A sliding press lever needs an end piece that fills the hand and keeps the rod from leaving its hub. There is one at each end, so 6,000 are needed a year.

- Rod: 20.64 mm in diameter, with a 1 mm end chamfer and an M8 thread 16 mm deep in its end.
- Hub: 48 mm in diameter, with a 21 mm cross hole that the part must not enter.
- If the clamp is loose, the lever, 1.3 kg in all, can drop 350 mm before this part stops it on the hub. It must stay on.
- The part covers 16 mm of the rod and may add up to 20 mm to its length.
- No sharp edges or projecting fasteners; oily hands.

A drop of 350 mm brings 1.3 kg × 9.81 × 0.35 m = 4.5 J onto the cap, so it is held by an M8 screw along the axis and not by a press fit. The rod arrives at 2.62 m/s. Stopped dead, it would pull on the screw with about 7,850 kg/m³ × 5,170 m/s × 2.62 m/s × 334.5 mm² = 36 kN (density, speed of sound in steel, speed of the rod and its section). An M8 screw of class 8.8 can break at 29 kN, so this one is of class 12.9, which holds 44 kN. It goes in with thread-locking compound, since knocks can work a dry screw loose.

The cap is a 28 mm cup, 7 mm wider than the hub's hole, so its rim lands on solid metal. A 21 mm bore, 16 mm deep, slips over the rod. Outside, a 15 mm counterbore 8.5 mm deep hides the screw's 8 mm head. That leaves a 7.5 mm floor to take the pull, and an M8 x 20 screw then has 12.5 mm of thread in the rod. Overall length is 32 mm, which adds 16 mm to the rod.

It is turned from free-cutting 11SMnPb30 bar in quantity, with 1 mm chamfers on the outer edges for the hand, and chromed. The counterbore's mouth lies under the palm too and would be sharp if only the outer edges were broken, so it has a 0.5 mm chamfer of its own.

The part in CadQuery (millimetres):

```python
"""Lever cap."""

import cadquery as cq

CHAMFER = 1
CAP_D, CAP_L = 28, 32
CAP_BORE_D, CAP_BORE_L, CAP_SINK_D, CAP_SINK_L, CAP_HOLE_D = 21, 16, 15, 8.5, 9

result = (
    cq.Workplane("XY")
    .circle(CAP_D / 2)
    .extrude(CAP_L)
    .faces("<Z or >Z")
    .edges()
    .chamfer(CHAMFER)
    .cut(cq.Workplane("XY").circle(CAP_BORE_D / 2).extrude(CAP_BORE_L))
    .faces(">Z")
    .workplane(origin=(0, 0, CAP_L))
    .cboreHole(CAP_HOLE_D, CAP_SINK_D, CAP_SINK_L)
    # The counterbore's mouth, under the palm
    .faces(">Z")
    .edges(cq.selectors.RadiusNthSelector(0))
    .chamfer(CHAMFER / 2)
)
```
